This cloth lies over the back of the hand, just behind the knuckles, in an air-driven therapy glove. It ties the hand wrap to three fingers, each of which pulls forward with 15 N while the hand closes.

Points are x, y in mm on the flat cloth, with y toward the fingertips. The wrap's edge runs through (-46.7, 18.7), (-32, 25), (-12, 29.5), (8, 30.5) and (30.8, 19.5). The thumb's cloth joins from its first point to (-51, 25.5). Posts of 12 × 4.4 mm come up at (-27.6, 38.4), (-2.1, 47.5) and (23.1, 37.4), turned 9.5°, 2° and -3°; the finger cloths begin on the posts' centre lines. The index and ring cloths reach 12.5 mm toward the middle one, which fills the gap. The little finger's cloth passes on the right, from (31, 19.4) to (33.6, 36.9).

The thumb must spread freely. 30,000 a year.

Most of the outline follows the neighbours, so the choices are the cloth, the ends and the web. I die-cut it flat from 2 mm knit-faced stretch neoprene, which gives as the hand closes.

Each finger end stops on its post's centre line and has half a slot, 12 mm long and 2.2 mm deep. The finger's cloth brings the other half, so the seam lies under the fitting that the post holds. The ring finger's end is the narrowest, because the little finger crowds it: 23 mm less the 12 mm slot leaves 11 mm, and 15 / (11 × 2) = 0.7 MPa.

Between thumb and index the edge is free. It turns at about (-40.5, 29.5) with a 10 mm radius, because a sharp inner corner would tear as the thumb spreads. Where the panel runs on beside a finger's cloth, it keeps 0.15 mm clear of it.

CAD program (build123d, mm):

```python
"""Back panel."""

import math
from collections import namedtuple
from build123d import *

CLOTH = 2  # knit-faced stretch neoprene; made as "fabric"
STRIP_W = 25  # cloth along a digit
SLIT = 0.15  # between the knuckle panels of two fingers
THUMB_SEAM_AHEAD = 6  # the hand wrap meets the thumb's cloth this far beyond the thumb's third clip
PITCH, ROOT_PITCH, TIP_PITCH = 19, 23, 18  # clip to clip; the long fingers' first two are wider, each last one is closer
BRACKET_SHIFT = 1.5
POST_L = 12
POST_W = 4.4
THUMB_AT, THUMB_SPLAY, THUMB_ROLL = (-14.5, -35.5), 32.5, 50  # where the back turns down to the thumb
THUMB_FOLD_R, THUMB_SIDE, THENAR_R = 8, 26, 13
THUMB_SIDE_START = (THUMB_FOLD_R * math.sin(math.radians(THUMB_ROLL)), THUMB_FOLD_R * (math.cos(math.radians(THUMB_ROLL)) - 1))
LITTLE_AT, LITTLE_SPLAY = (37.7, -20), -8.5
LONG, SHORT = [ROOT_PITCH] * 2 + [PITCH] * 4 + [TIP_PITCH], [PITCH] * 5 + [TIP_PITCH]
Digit = namedtuple("Digit", "place pitches joints curl")
FINGER_JOINTS = {3: "knuckle", 4: "phalanx", 5: "middle joint", 6: "middle phalanx", 7: "end joint"}
DIGITS = {
    "index": Digit(Pos(-20, -7) * Rot(0, 0, 9.5), LONG, FINGER_JOINTS, 165),
    "middle": Digit(Pos(-0.5, 1.5) * Rot(0, 0, 2), LONG, FINGER_JOINTS, 165),
    "ring": Digit(Pos(20.7, -8.5) * Rot(0, 0, -3), LONG, FINGER_JOINTS, 165),
    "little": Digit(Pos(*LITTLE_AT) * Rot(0, 0, LITTLE_SPLAY), SHORT, {3: "knuckle", 4: "phalanx", 5: "middle joint", 6: "end joint"}, 150),
    "thumb": Digit(Pos(*THUMB_AT) * Rot(0, 0, THUMB_SPLAY) * Pos(-THUMB_SIDE_START[0], 0, THUMB_SIDE_START[1]) * Rot(0, -THUMB_ROLL, 0) * Pos(-STRIP_W / 2 - 0.5, 0, 0),
                   SHORT, {4: "knuckle", 5: "phalanx", 6: "end joint"}, 111),
}
FINGERS = ["index", "middle", "ring", "little"]


def clip_y(digit, k):
    """Clip k along its digit; 0 is the base collar."""
    return sum(DIGITS[digit].pitches[:k])


def panel_y(digit, group):
    """Where a piece of a digit's cloth begins: under the middle of a foot, or at the thumb's seam with the hand wrap."""
    return clip_y(digit, group - 1) + THUMB_SEAM_AHEAD * ((digit, group) == ("thumb", 4))


def groups(digit):
    return len(DIGITS[digit].pitches)


def foot_y(digit, k):
    """Foot k along its digit; the last one sits BRACKET_SHIFT further on."""
    return clip_y(digit, k) + BRACKET_SHIFT * (k == groups(digit))


def on_digit(digit, x, y, z=0):
    return DIGITS[digit].place * Pos(x, y, z)


def plan(place):
    return place.position.X, place.position.Y


def rounded(corners):
    """A face through corners (x, y) or (x, y, radius)."""
    with BuildSketch() as shape:
        Polygon(*[c[:2] for c in corners], align=None)
        for x, y, *radius in corners:
            if radius:
                fillet(shape.vertices().sort_by_distance((x, y, 0))[0], radius[0])
    face = shape.face()
    return face if face.normal_at().Z > 0 else -face


Fold = namedtuple("Fold", "start end u z radius before after")


class Side:
    """The way a cloth leaves the back of the hand over rounds (u, z, radius of its middle) and ends flat on the palm.
    u runs outward from the point at, v along the folds, and s is u as it lies on the cutting table."""

    def __init__(self, at, splay, outward, rounds):
        a = math.radians(splay)
        self.origin, self.out, self.along = Vector(*at), Vector(math.cos(a), math.sin(a)) * outward, Vector(-math.sin(a), math.cos(a))
        self.level, self.folds = rounds[0][1] + rounds[0][2], []
        s, before = rounds[0][0], 0
        for (u, z, r), onward in zip(rounds, [*rounds[1:], None]):
            after, run = math.pi, 0
            if onward:
                span = math.hypot(onward[0] - u, onward[1] - z)
                after = math.atan2(z - onward[1], onward[0] - u) + math.asin((r - onward[2]) / span)
                run = math.sqrt(span**2 - (r - onward[2]) ** 2)
            self.folds.append(Fold(s, s + r * (after - before), u, z, r, before, after))
            s, before = self.folds[-1].end + run, after

    def flat(self, s, v, *radius):
        p = self.origin + self.out * s + self.along * v
        return (p.X, p.Y, *radius)

    def palm(self, x, y, *radius):
        """Where a point of the palm lies on the cutting table."""
        p, last = Vector(x, y) - self.origin, self.folds[-1]
        return self.flat(last.end + last.u - p.dot(self.out), p.dot(self.along), *radius)

    def plane(self, s):
        """The plane that touches the cloth's middle at s."""
        fold = max((f for f in self.folds if f.start <= s), default=self.folds[0])
        bent = min(max(s, fold.start), fold.end)
        a = fold.before + (bent - fold.start) / fold.radius
        onward, normal = self.out * math.cos(a) - Vector(0, 0, math.sin(a)), self.out * math.sin(a) + Vector(0, 0, math.cos(a))
        return Plane(self.origin + self.out * fold.u + Vector(0, 0, fold.z) + normal * fold.radius + onward * (s - bent), onward, normal)

    def point(self, s, v, height):
        plane = self.plane(s)
        return plane.origin + self.along * v + plane.z_dir * height

    def laid(self, s):
        """Takes the cloth at s from the cutting table to its place."""
        return self.plane(s).location * Plane(self.flat(s, 0), self.out, (0, 0, 1)).location.inverse()

    def strip(self, start, end):
        return rounded([self.flat(start, -300), self.flat(end, -300), self.flat(end, 300), self.flat(start, 300)])

    def spans(self, pattern, s):
        """From and to, along the folds, wherever the pattern has cloth at s."""
        found = pattern.intersect(Edge.make_line(self.flat(s, -300), self.flat(s, 300)))
        return sorted(sorted((e.position_at(t) - self.origin).dot(self.along) for t in (0, 1)) for e in found.edges()) if found else []


ROLL = math.radians(THUMB_ROLL)
HALF = CLOTH / 2
THENAR_U = THUMB_SIDE_START[0] + THUMB_SIDE * math.cos(ROLL) - THENAR_R * math.sin(ROLL)
THENAR_Z = THUMB_SIDE_START[1] - THUMB_SIDE * math.sin(ROLL) - THENAR_R * math.cos(ROLL)
WRAP_THUMB = Side(THUMB_AT, THUMB_SPLAY, -1, [(0, -THUMB_FOLD_R, THUMB_FOLD_R - HALF), (THENAR_U, THENAR_Z, THENAR_R - HALF)])
THUMB_S = WRAP_THUMB.folds[0].end + STRIP_W / 2 + 0.5  # the thumb's centre line on the cutting table
THUMB_EDGE_S = THUMB_S + STRIP_W / 2
THUMB_WEB_S, THUMB_WEB_V = -2, 71  # the bottom of the web between thumb and index
THUMB_SEAM_V = panel_y("thumb", 4)
THUMB_INNER = [(THUMB_WEB_S, THUMB_WEB_V), (-1.5, panel_y("thumb", 5)), (THUMB_EDGE_S - STRIP_W, panel_y("thumb", 6))]  # from there its cloth narrows to the strip


def on_table(digit, x, y):
    """A point of a digit's cloth on the cutting table."""
    return WRAP_THUMB.flat(THUMB_S - x, y) if digit == "thumb" else plan(on_digit(digit, x, y))


def pierced(outline, feet):
    """A pattern with the slot for the post of each foot (digit, k)."""
    with BuildSketch() as pattern:
        add(outline)
        for digit, k in feet:
            SlotCenterPoint(*[on_table(digit, x, foot_y(digit, k)) for x in (0, (POST_L - POST_W) / 2)], POST_W, mode=Mode.SUBTRACT)
    return pattern.face()


def beside(digit, y, neighbour):
    """The point of a finger's cross line y that lies SLIT off its neighbour's strip."""
    x = math.copysign(STRIP_W / 2 + SLIT, FINGERS.index(digit) - FINGERS.index(neighbour))
    (x0, y0), (x1, y1) = [plan(DIGITS[digit].place.inverse() * on_digit(neighbour, x, along)) for along in (0, 100)]
    return on_table(digit, x0 + (x1 - x0) * (y - y0) / (y1 - y0), y)


KNUCKLE_Y = panel_y("middle", 3)
LITTLE_KNUCKLE_Y = panel_y("little", 3)
SEAM = [WRAP_THUMB.flat(THUMB_EDGE_S, THUMB_SEAM_V), WRAP_THUMB.flat(THUMB_WEB_S, THUMB_SEAM_V), (-32, 25), (-12, 29.5), (8, 30.5), on_table("little", -STRIP_W / 2 - SLIT, LITTLE_KNUCKLE_Y)]
THUMB_WEB = [WRAP_THUMB.flat(*THUMB_INNER[0]), (-40.5, 29.5, 10), on_table("index", -STRIP_W / 2, KNUCKLE_Y)]


def back_panel_pattern():
    strip = STRIP_W / 2
    return pierced(rounded([
        *SEAM[:0:-1], *THUMB_WEB, on_table("index", strip + SLIT, KNUCKLE_Y), beside("middle", KNUCKLE_Y, "index"), beside("middle", KNUCKLE_Y, "ring"),
        on_table("ring", -strip - SLIT, KNUCKLE_Y), beside("ring", KNUCKLE_Y, "little"),
    ]), [(f, 2) for f in FINGERS[:3]])


pattern = back_panel_pattern()
thickness = CLOTH

with BuildPart() as cloth:
    extrude(pattern, thickness, dir=(0, 0, -1))

result = cloth.part
```
